- Keeps an upright air duct open in a transformer coil, at the middle of the coil's front or rear.
- The duct is 9.53 mm deep, between two layers that are wound under tension. Round rods hold its corners, 81 to 130 mm apart from centre to centre depending on the duct.
- The coil is 276 mm high. Steel clamps lie 27 mm beyond each end. At the front, a bar crosses 10 mm below the coil, its edge 4 mm left of the duct's middle.
- Air rises through the duct by natural draught, so the stick should block little of it.
- The layers it touches can differ by 62 turns x 4 V = 248 V.
- They average up to 190 °C (40 °C air + 150 K). The coil is dipped in varnish and baked with the stick inside.
- A coil takes five and a transformer has three coils, so 30,000 a year.

Between the corner rods the turns run flat for up to 130 mm, and tension would draw them into the duct. One stick in the middle halves that span to 65 mm.

It is sawn from pultruded glass-polyester bar of class 220. The section is the same all along, so the saw is the only tool, and the material insulates and stays stiff in the heat.

The section is a dogbone, 9.53 mm deep to match the duct. Its two heads are 8 mm wide, to spread the load on the conductor's paper and to stand steady while the next layer is wound over. Between them the waist is 4 mm, which gives about 14 mm² back to the air compared with a plain 8 mm bar.

At 296 mm it supports the layers over the coil's whole height and stands out 10 mm at each end, still 17 mm short of the clamps.

CAD program (CadQuery, mm):

```python
"""Duct stick."""

import cadquery as cq

WINDOW_H = 332
LAMINATE = 3.18  # 1/8 in glass polyester
YOKE_GAP = 2  # the core's window is this much higher than the coil with a block at each end
BLOCK_H = 27
COIL_H = WINDOW_H - YOKE_GAP - 2 * BLOCK_H
BAR_T = 6.35
DUCT = BAR_T + LAMINATE
STICK_W, STICK_WAIST, STICK_HEAD, STICK_OUT = 8, 4, 2.5, 10  # the dogbone in the middle of a duct


def dogbone():
    """Section of a duct stick, as deep as the duct."""
    x, y, waist = STICK_W / 2, DUCT / 2, STICK_WAIST / 2
    quarter = [(waist, y - STICK_HEAD - 1), (x, y - STICK_HEAD), (x, y)]
    half = [(u, -v) for u, v in reversed(quarter)] + quarter
    return half + [(-u, -v) for u, v in half]


stick = cq.Workplane("XY").polyline(dogbone()).close().extrude(COIL_H + 2 * STICK_OUT)

result = stick
```
